A compound gear is wanted for the slow end of a toy's wheel drive. It turns on a fixed 2 mm steel pin; z runs along the pin.

Its input is a 10-tooth pinion, module 0.5, 10.5 mm away, z 0.3 to 3.5, which it must slow 3.2 times. Its output is a 28-tooth wheel, module 0.6, 11.1 mm away, z 3.8 to 9.8, turning 28/9 times slower. Pressure angle is 20°. That wheel's shaft, 4.75 across, continues below z 3.8. Another gear turns just under ours, with its top at z 0.3. Housing bosses limit the hub at z 0.35 and the top at z 10.05; the wall is 8.7 mm from the pin.

When a child forces the wheel, the output teeth see 58 N and the input teeth 19.6 N. The drive is greased once, for life. Two go into each of 100,000 toys a year.

The ratios and distances give 32 teeth at module 0.5 for the wheel and 9 at module 0.6 for the pinion. Acetal slides well on steel and bears about 65 MPa. The wheel is 2.5 mm wide: 19.6 N / (2.5 × 0.5 × 0.31) gives 51 MPa. The pinion is 6.6 mm long and covers the full width of its mate. Its teeth are shifted outward by 0.3 module, which thickens their roots, and the wheel's are shifted inward.

The wheel's tip radius of 8.35 mm passes the output shaft by about 0.4 mm.

Both sets of teeth draw from one side of an injection mould, with the 2.15 mm bore. The gear runs on a raised hub, 4 mm across, so the wheel's face rubs on nothing. A well in the hub, 1.7 mm deep, stores grease at the pin. The gate sits in a 0.5 mm pit beside the hub, where its stub cannot touch the gear below.

The part in CadQuery (millimetres):

```python
"""Third gear."""

from math import acos, cos, pi, radians, sin, tan
import cadquery as cq

PIN_LEAD = 0.3
PIN_BORE = 2.15
MODULE, LAST_MODULE, PRESSURE, SHIFT, BACKLASH = 0.5, 0.6, 20, 0.3, 0.05
PINION_TEETH = 10
THIRD_TEETH = 32
LAST_TEETH = 9
THIRD_Z = (0.8, 3.3, 9.9)
GEAR_HUB, GATE_R, GATE_PIT = (4, 0.3), 3.8, (2.4, 0.5)  # each gear runs on a raised hub, and has its gate in a pit
GREASE_WELL = (2.6, 1.7)  # in the hub of the third gear


def tip_radius(teeth, module=MODULE):
    return module * (teeth / 2 + (0.8 + SHIFT if teeth <= PINION_TEETH else 1 - SHIFT))


def half_tooth(teeth, radius, module=MODULE):
    """Half the angle that an involute tooth takes at a radius. Pinions are shifted out, wheels in."""
    shift, alpha = SHIFT if teeth <= PINION_TEETH else -SHIFT, radians(PRESSURE)
    here = acos(min(1, module * teeth / 2 * cos(alpha) / radius))
    return (pi / 2 + 2 * shift * tan(alpha) - BACKLASH / module) / teeth + tan(alpha) - alpha - tan(here) + here


def toothed(teeth, low, high, module=MODULE):
    """A spur wheel about z, with a tooth on +x."""
    tip = tip_radius(teeth, module)
    root = module * (teeth / 2 - 1.25 + (SHIFT if teeth <= PINION_TEETH else -SHIFT))
    start = max(root + 0.15, module * teeth / 2 * cos(radians(PRESSURE)))
    middle = (start + tip) / 2

    def at(r, way, k):
        angle = 2 * pi * k / teeth + way * half_tooth(teeth, r, module)
        return r * cos(angle), r * sin(angle)

    outline = cq.Workplane("XY", origin=(0, 0, low)).moveTo(*at(root, -1, 0))
    for k in range(teeth):
        if k > 0:
            outline = outline.lineTo(*at(root, -1, k))
        outline = (
            outline.lineTo(*at(start, -1, k))
            .threePointArc(at(middle, -1, k), at(tip, -1, k))
            .lineTo(*at(tip, 1, k))
            .threePointArc(at(middle, 1, k), at(start, 1, k))
            .lineTo(*at(root, 1, k))
        )
    return outline.close().extrude(high - low)


def gate_pit(face):
    """A pit in the underside of a wheel, outside its hub, in which the stub of its gate stays clear of everything."""
    d, deep = GATE_PIT
    return cq.Solid.makeCone(d / 2, (d - deep) / 2, deep, pnt=cq.Vector(GATE_R, 0, face))


low, middle, high = THIRD_Z
hub_d, raised = GEAR_HUB
well_d, well_deep = GREASE_WELL
bottom = low - raised

hub = cq.Solid.makeCone((hub_d - raised) / 2, hub_d / 2, raised, pnt=cq.Vector(0, 0, bottom))

# the bore for the pin, with the grease well below and a lead-in at the top
bore = (
    cq.Workplane("XZ")
    .polyline([
        (0, bottom),
        (well_d / 2, bottom),
        (PIN_BORE / 2 + 0.05, bottom + well_deep),
        (PIN_BORE / 2, bottom + well_deep),
        (PIN_BORE / 2, high - PIN_LEAD),
        (PIN_BORE / 2 + PIN_LEAD, high),
        (0, high),
    ])
    .close()
    .revolve(360, (0, 0, 0), (0, 1, 0))
)

result = (
    toothed(THIRD_TEETH, low, middle)
    .union(toothed(LAST_TEETH, middle, high, LAST_MODULE))
    .union(cq.Workplane(obj=hub))
    .cut(cq.Workplane(obj=gate_pit(low)))
    .cut(bore)
)
```
